Base plate of a slewing turntable that carries a rock-breaking arm. Datum: the slew axis, with the slew drive on +x.
- Sits on a bearing's outer ring: 1,000 outside, 880 bore, 95 thick, 36 clearance holes for M16 x 120 bolts on a 950 circle, the first at 5°. The inner ring's top lies 15 lower.
- Slew drive at x = 300: 180 spigot, eight M16 on a 236 circle, the first at 22.5°. Its 152 pinion passes through.
- Rotary union on the axis: 130 body, four M12 on a 162 circle at 45°.
- Seat deck: six M16 at x = ±67.5 and ±237.5, y = -295, and x = ±152.5, y = -390.
- Grease must reach the ring's teeth, on a 736 circle, at 60° and 120°.
- The arm's post stands on top. Tipping moment up to 140 kN·m.
- Outdoors. 40 a year.

Everything on the turntable meets here, so this is one thick S355 plate, flame-cut to 1,000 mm. The post's welds will pull it, so seat, bores and threads are machined after welding and stress relief.

A spigot 3 mm deep and 879.8 mm across centres the plate in the ring's 880 bore and stays 12 mm above the inner ring. Outside it the plate is 32 mm thick. The ring's bolts come from below and reach 25 mm into it, about one and a half diameters. At 140 kN·m the worst placed sees 4 × 140/(36 × 0.95), about 16 kN, well within an M16 of class 10.9.

All fixings are threaded in the plate, so no nuts are needed above the gear. Two M10x1 holes over the pitch circle take grease nipples.

CAD program (build123d, mm):

```python
"""Disc."""

import math
from collections import namedtuple
from build123d import *

Thread = namedtuple("Thread", "d pitch core")
M10_FINE = Thread(10, 1, 9)
RING_D = 1000
RACE_D = 880
RING_CIRCLE, RING_BOLTS = 950, 36
MODULE = 8
RING_TEETH = 92
PINION_TEETH = 17
GEAR_NIPPLES = (60, 120)  # angles of the nipples on the disc, above the ring's teeth
UNION_D = 130
UNION_CIRCLE = 162
DISC_T, DISC_SPIGOT, DISC_PILOT = 35, 3, RACE_D - 0.2  # the spigot centres the outer ring
DRIVE_X = MODULE * (RING_TEETH - PINION_TEETH) / 2
DRIVE_SEAT = 180
DRIVE_CIRCLE = 236
DRIVE_BOLTS = 8
POST_HALF = 175
POST_T = 40
DECK = 950
DECK_GAP = 10  # from the post's cheek to the inner rail, whose round corner stays off the cheek's fillet weld
DECK_Y = -(POST_HALF + POST_T + DECK_GAP + DECK / 2)
RAIL_W = 40
DECK_FOOT = (265, 180)
DECK_FOOT_HOLES = [(-85, 60), (85, 60), (0, -35)]
DECK_FEET = [(side * (RAIL_W + DECK_FOOT[0]) / 2, DECK_Y + DECK / 2 - RAIL_W - DECK_FOOT[1] / 2) for side in (-1, 1)]
DECK_BOLTS = [(x + u, y + v) for x, y in DECK_FEET for u, v in DECK_FOOT_HOLES]
HIGH = (Align.CENTER, Align.CENTER, Align.MAX)


def turned(*steps):
    """The half section of a round piece, from corners (diameter, z); a third number is the corner's radius."""
    with BuildSketch(Plane.XZ) as shape:
        with BuildLine():
            Polyline(*[(d / 2, z) for d, z, *_ in steps], close=True)
        make_face()
        for d, z, r in (step for step in steps if len(step) == 3):
            fillet(shape.vertices().sort_by_distance((d / 2, z))[0], r)
    return shape.sketch


def on_circle(d, count, first=0):
    return [(d / 2 * math.cos(a), d / 2 * math.sin(a)) for a in (math.radians(first + 360 * k / count) for k in range(count))]


def holes(points, d):
    if points:
        with Locations(*points):
            Hole(d / 2)


def drilled(places, d, depth):
    with Locations(*places):
        Cylinder(d / 2, depth, align=HIGH, mode=Mode.SUBTRACT)


RING_HOLES = on_circle(RING_CIRCLE, RING_BOLTS, 180 / RING_BOLTS)  # half a pitch off the x axis: the lift cylinder's two lugs, welded on top at -x, each stand between two holes
DRIVE_HOLES = [(DRIVE_X + x, y) for x, y in on_circle(DRIVE_CIRCLE, DRIVE_BOLTS, 22.5)]
GEAR_GREASE = [on_circle(MODULE * RING_TEETH, 1, angle)[0] for angle in GEAR_NIPPLES]
NIPPLE_THREAD = 9

with BuildPart() as disc:
    revolve(turned((UNION_D, 0), (DISC_PILOT, 0), (DISC_PILOT, DISC_SPIGOT), (RING_D, DISC_SPIGOT), (RING_D, DISC_T), (UNION_D, DISC_T)))
    holes([(DRIVE_X, 0)], DRIVE_SEAT)
    holes(RING_HOLES + DRIVE_HOLES + DECK_BOLTS, 16)
    holes(GEAR_GREASE, M10_FINE.core)
    drilled([(x, y, DISC_T) for x, y in GEAR_GREASE], M10_FINE.d, NIPPLE_THREAD)
    holes(on_circle(UNION_CIRCLE, 4, 45), 12)

result = disc.part
```
